We need a tie between a mast foot and the cross rib of a welded steel robot chassis, 400 a year. Take the rib's outer face and the floor plate's top as datum. The foot is a hollow section 60 mm wide and 200 mm high; its near face is 57 mm from the rib and its centre 102 mm. The rib is 145 mm high, and a flange along its top overhangs the gap by 33 mm, with its underside at 140 mm. The floor plate is 5 mm thick and may be slotted. The foot brings 740 N down and, in a hard stop, 75 N m fore and aft. These neighbours are mild steel, and the chassis is welded by hand without large fixtures, then powder-coated.

The load acts in one upright plane, so a flat plate on edge is enough. I laser-cut it from 5 mm S235, which welds to its neighbours and takes the same coat. It fills the 57 mm gap and stands 125 mm high, which leaves 15 mm under the rib's flange for the torch. If it carried the foot alone, the moment would be 740 N x 0.102 m + 75 = 150 N m. The section of 5 x 125² / 6 = 13,000 mm³ then sees 12 MPa, so the height mainly buys stiffness under the mast.

A tab 20 mm wide, centred 18 mm from the rib, drops into a slot in the floor plate and holds the piece for welding. It is 4 mm deep, so it stays inside the 5 mm plate.

The model, in FreeCAD:

```python
"""Keel. The rib's outer face lies at y = 238, the floor plate's top at z = 30, and the foot toward +y."""

import FreeCAD as App
import Part
from FreeCAD import Vector

WALL = 3
SHELL_Z1 = 178
PLATE, FLOOR_Z0, FRAME_Z = 5, 25, SHELL_Z1 - WALL
FLOOR_Z = FLOOR_Z0 + PLATE
RIB_Y = 233
TAB = 20
TAB_H = 4
BAY_TAB_Y = 256
FOOT_L = 90
FOOT_Y = 340


def block(x0, x1, y0, y1, z0, z1):
    return Part.makeBox(x1 - x0, y1 - y0, z1 - z0, Vector(x0, y0, z0))


def tabs(a, b, *spots):
    """Tabs under a plate that stands on the floor plate, and lies from a to b along x."""
    return [block(a, b, u - TAB / 2, u + TAB / 2, FLOOR_Z - TAB_H, FLOOR_Z) for u in spots]


p = block(-PLATE / 2, PLATE / 2, RIB_Y + PLATE, FOOT_Y - FOOT_L / 2, FLOOR_Z, FRAME_Z - 20)
p = p.multiFuse(tabs(-PLATE / 2, PLATE / 2, BAY_TAB_Y)).removeSplitter()

result = p
Part.show(result)
```
